Background: a furnace's vessel, its door and its motor housing are cooled by water behind thin steel skins. Hoses and a drain plug have to connect to these skins.

Requirements for the connection piece:
1. One design for all places, 140 a year.
2. Skins: 12 mm thick with an outside radius of 786 mm; 6 mm thick with 323 mm; and 6 mm thick on a dome's edge with 148.5 mm. The hole in the skin is made to suit.
3. The water gap behind is only 12 mm at its narrowest. Stand into it by no more than 3 mm.
4. Fittings have a male G1/2 thread up to 14 mm long and a bore up to 15 mm, and are made up with sealant.
5. Water at 3 bar. The piece stays on the skin for good; fittings are changed with a spanner.

A 6 mm skin is too thin for a G1/2 thread, so the thread needs its own body outside the skin. I turn it from S235 bar, which welds to the steel skins, and tap it right through.

A spigot, 36 mm across and 6 mm long, centres the piece in its hole. It ends flush with the inside of a 6 mm skin at its centre. On the tightest dome its edge stops about 1 mm short of the inside, so nothing stands into the water gap. In the 12 mm skin it goes half way.

Above it a 48 mm collar rests on the skin and is welded all round. On the dome's edge the flat shoulder leaves a gap of about 2 mm at its rim, which the weld must fill.

The collar is 24 mm high, so a 14 mm thread ends well before the water gap. The wall round the thread is 13.5 mm there, stiff enough for a spanner.

The part in build123d (millimetres):

```python
"""Water socket."""

from functools import cache
from build123d import *

G12 = 20.96
DISH_SKIN = 6
WATER_SOCKET_D, WATER_SOCKET_RIM, WATER_SOCKET_LENGTH = 36, 48, 30
HERE = (Pos(),)
CUT = Mode.SUBTRACT


def on(frames, places):
    return [frame * place for frame in frames for place in places]


def lifted(frames, z):
    return on(frames, [Pos(0, 0, z)])


def boss(d, z0, z1, at=HERE, mode=Mode.ADD):
    with Locations(*lifted(at, (z0 + z1) / 2)):
        Cylinder(d / 2, z1 - z0, mode=mode)


def bore(d, z0, z1, at=HERE):
    boss(d, z0, z1, at, CUT)


def ring(outside, inside, z0, z1, at=HERE):
    boss(outside, z0, z1, at)
    bore(inside, z0, z1, at)


def lead_in(part, size, *edges):
    """Chamfers the round edges at (diameter, z)."""
    rounds = part.edges().filter_by(GeomType.CIRCLE)
    chamfer([e for e in rounds for d, z in edges if abs(2 * e.radius - d) < 0.01 and abs(e.arc_center - Vector(0, 0, z)) < 0.01], size)


@cache
def make_water_socket():
    with BuildPart() as part:
        boss(WATER_SOCKET_RIM, DISH_SKIN - WATER_SOCKET_LENGTH, 0)
        ring(WATER_SOCKET_D, G12, -WATER_SOCKET_LENGTH, 0)
        lead_in(part, 1, (WATER_SOCKET_RIM, 0), (WATER_SOCKET_D, -WATER_SOCKET_LENGTH))
    return part.part


result = make_water_socket()
```
